- Carries 100 A continuously from the bronze hinge of a fuse cutout to its lower cable connector. Current density should stay at or below about 3.5 A/mm².
- Datum: the M10 frame bolt's axis on the hinge's outer face.
- Hinge: flat seat, between low side walls 31 mm apart just behind the bolt. The seat ends 19.5 mm in front of the bolt.
- A steel bracket is clamped under the part by the same bolt and takes all the cable's pull. It turns down through 90 degrees with an outside radius of 10 mm, and the part runs between it and the connector.
- Connector: its 16 mm hexagonal foot presses on the part from behind, round an M10 bolt 33.5 mm below the datum. The bracket's rear face is 21.5 mm behind the frame bolt.
- Open air, -40 to 55 °C, rain; bronze and galvanised steel touch it.
- Quantity: 100,000 a year.

This is a conductor only, because the steel bracket takes the pull. Soft, pure copper is therefore right, and a progressive die makes it in one pass from strip.

- **Section:** 30 × 1.5 mm carries 100 A / 45 mm² = 2.2 A/mm². Beside the 11 mm bolt holes 28.5 mm² remain, or 3.5 A/mm², which is the limit asked for.
- **Heat:** over 50 mm from bolt to bolt the resistance is about 0.02 mΩ, so the strap makes only 0.2 W.
- **Width:** 30 mm leaves 0.5 mm each side between the hinge's walls, which let it turn only a few degrees as the bolt is tightened.
- **Bend:** 10 mm inside radius, equal to the bracket's outside, so the two nest and both joints clamp flat.
- **Ends:** each runs 14 mm past its bolt centre, so the connector's foot bears fully on copper.
- **Finish:** this is a miss. The strap is specified as bare copper, and in rain that eats the bracket's zinc, on which the inner face lies. It must be punched from strip tinned on both faces, as the outer one meets bronze at the joints.

The part in build123d (millimetres):

```python
"""Strap. Origin on the frame bolt's axis, 5 mm above the hinge's outer face; x runs to the rear and y down."""

from build123d import *

BOLT_HOLE = 11
STRIP_T = 1.5
STRIP_W = 30
CONNECTOR_Y = 38.5
HINGE_T = 5
LOWER_T = 5
LOWER_R = 5
LOWER_UPRIGHT_X = 19
LOWER_FOOT = -14
LOWER_ENDS = (4, 5)
STRAP_X, STRAP_R = LOWER_UPRIGHT_X + (LOWER_T + STRIP_T) / 2, LOWER_R + LOWER_T
STRAP_PATH = ((LOWER_FOOT, HINGE_T + STRIP_T / 2), (STRAP_X, HINGE_T + STRIP_T / 2), (STRAP_X, CONNECTOR_Y + 14))
MIN_Z = (Align.CENTER, Align.CENTER, Align.MIN)


def outline(corners):
    """A face from corners (x, y) or (x, y, radius)."""
    with BuildSketch() as sketch:
        Polygon(*[c[:2] for c in corners], align=None)
        for x, y, *radius in corners:
            if any(radius):
                fillet(sketch.vertices().sort_by_distance((x, y, 0))[0], radius[0])
    return sketch.sketch


def strip_section(path, t, r):
    """The edge of a strip of thickness t, bent along a path with inside radius r."""
    points = [Vector(p) for p in path]
    ways = [(b - a).normalized() for a, b in zip(points, points[1:])]
    sides = {1: [], -1: []}
    for p, a, b in zip(points, [ways[0], *ways], [*ways, ways[-1]]):
        mitre, turn = Vector(-a.Y - b.Y, a.X + b.X) / (1 + a.dot(b)), a.cross(b).Z
        for side, corners in sides.items():
            q = p + mitre * (side * t / 2)
            corners.append((q.X, q.Y, r if side * turn > 0 else r + t) if abs(turn) > 1e-6 else (q.X, q.Y))
    return outline(sides[1] + sides[-1][::-1])


def strip(path, t, r, width, ends):
    """A bent strip, its width along z; ends are the corner radii at its start and its end."""
    with BuildPart() as part:
        with BuildSketch():
            add(strip_section(path, t, r))
        extrude(amount=width / 2, both=True)
        for end, radius in zip((path[0], path[-1]), ends):
            if radius:
                fillet([min(part.edges(), key=lambda e: (e.center() - Vector(*end, side * width / 2)).length) for side in (1, -1)], radius)
    return part.part


def across(y):
    """The plane square to y, with local x along x and its normal toward +y."""
    return Plane((0, y, 0), x_dir=(1, 0, 0), z_dir=(0, 1, 0))


def bore(plane, d, length, at=(0, 0), mode=Mode.SUBTRACT):
    """A round hole, or with Mode.ADD a round boss, that runs from a plane along its normal."""
    with Locations(plane * Pos(*at)):
        Cylinder(d / 2, length, align=MIN_Z, mode=mode)


path = STRAP_PATH
t = STRIP_T
r = STRAP_R

with BuildPart() as part:
    add(strip(path, t, r, STRIP_W, LOWER_ENDS))
    bore(across(0), BOLT_HOLE, 3 * HINGE_T)
    bore(Plane.YZ.offset(LOWER_UPRIGHT_X - LOWER_T), BOLT_HOLE, 2 * LOWER_T, (CONNECTOR_Y, 0))

result = part.part
```
